Each robot has two push keys, so we need 8,000 of these caps a year. The cap gives a child's finger something comfortable to press.

Heights are from the top face of the cover, on the key's axis.

- Plunger: round, 3.4 mm diameter, smooth, with its end 3.6 mm up. It moves down 0.25 mm.
- Cover: a 7.2 mm square window round the key. The cap's underside must stay at least 1 mm above the cover when pressed.
- The next key is 13 mm away, and a finger must be able to tell the two apart.

The key works at 1.6 N, and a child may press with 10 N. The cap goes on by hand, without glue, and has to stay on a smooth plunger whose size varies a little. It may turn freely.

The plunger is smooth and round, with nothing to snap onto, so the cap itself has to grip. I mould it in TPU, an elastic plastic. Its socket is 3.2 mm across and stretches by 0.2 mm over the 3.4 mm plunger. That takes up the variation in size without ribs, and the soft surface suits a finger.

The socket is 2.1 mm deep, so the cap's underside stands 1.5 mm above the cover and still 1.25 mm when pressed. A 0.3 mm chamfer leads the plunger in. The 1.2 mm roof rests on the plunger's end, so a press goes straight through.

The cap is 7 mm across, which leaves about 6 mm between the two keys. Its wall of 1.9 mm keeps the stretch firm. It is 3.3 mm high, with 1° of draft and a 0.5 mm radius on the top edge.

CAD program (CadQuery, mm):

```python
"""Button cap. z = 0 is its underside, 1.5 mm above the cover's top face when the key is at rest; +z is up."""

import cadquery as cq

DRAFT = 1
PLUNGER_D = 3.4
CAP_H = 3.3
CAP_SOCKET, CAP_STRETCH = 2.1, 0.2  # the elastic button caps stretch over their plungers
BUTTON_CAP_D = 7

socket = cq.Workplane("XY").circle((PLUNGER_D - CAP_STRETCH) / 2).extrude(CAP_SOCKET)

cap = (
    cq.Workplane("XY")
    .circle(BUTTON_CAP_D / 2)
    .extrude(CAP_H, taper=DRAFT)
    .faces(">Z")
    .edges()
    .fillet(0.5)
    .cut(socket)
    .faces("<Z")
    .edges(cq.selectors.RadiusNthSelector(0))
    .chamfer(0.3)
)

result = cap
```
